Plastic rollers guide the lifting slide of a wall-cutting machine. Each turns on two ball bearings with a standing M8 screw through them, and this part goes between the bearings.

Requirements:
- The bearings' outer faces are 50.7 mm apart. Each bearing is 7 mm wide with an 8 mm bore, and its inner ring is 12.5 mm outside.
- Between the bearings the turning roller has an 18 mm bore.
- The screw clamps the inner rings. That force must not reach the balls.
- It must not touch anything that turns.
- Water and stone dust get in.

Four rollers per machine make 800 of these a year.

The clamp force has to pass from one inner ring to the other, so the sleeve fills the gap exactly: 50.7 - 2 x 7 = 36.7 mm. If it were shorter, tightening the screw would push the inner rings together and load the balls sideways.

Stainless tube of 11.1 mm with a 1.4 mm wall does this. Outside it stays within the 12.5 mm inner ring, clear of the seals, and has 3.4 mm of air to the roller all round. Inside it is 8.3 mm, which slips over the M8 screw and keeps the sleeve central.

The section is 43 mm², so it bears 8.8 kN of clamp force before 304 yields at 205 MPa. That is too little for an M8 screw of class 8.8 at its usual 25 N m: it pulls 25 / (0.2 x 0.008) = 15.6 kN, which would crush the sleeve and load the balls. The screw is therefore tightened to 10 N m only, which gives about 6.3 kN and leaves the sleeve 2.5 kN in hand. This torque goes on the assembly drawing, and the model notes it beside the wall. Each piece is sawn from tube and then faced to length, since the ends must be square for the rings to sit true.

The model, in CadQuery:

```python
"""Slide sleeve."""

import cadquery as cq

MAST_TUBE = 38.1
BEARINGS = {"608": (8, 22, 7, 12.5)}  # bore, outside, width, inner ring
SPACER_D = 11.112
SLEEVE_WALL = 1.4  # bears 8.8 kN, so tighten the M8 screw to 10 N m, not to its usual 25
FLANGE_T = 6
ROLLER_PLAY = 0.6
SLIDE_ROLLER_W = MAST_TUBE + ROLLER_PLAY + 2 * FLANGE_T
length = SLIDE_ROLLER_W - 2 * BEARINGS["608"][2]

result = (
    cq.Workplane("XY")
    .circle(SPACER_D / 2)
    .circle(SPACER_D / 2 - SLEEVE_WALL)
    .extrude(length)
)
```
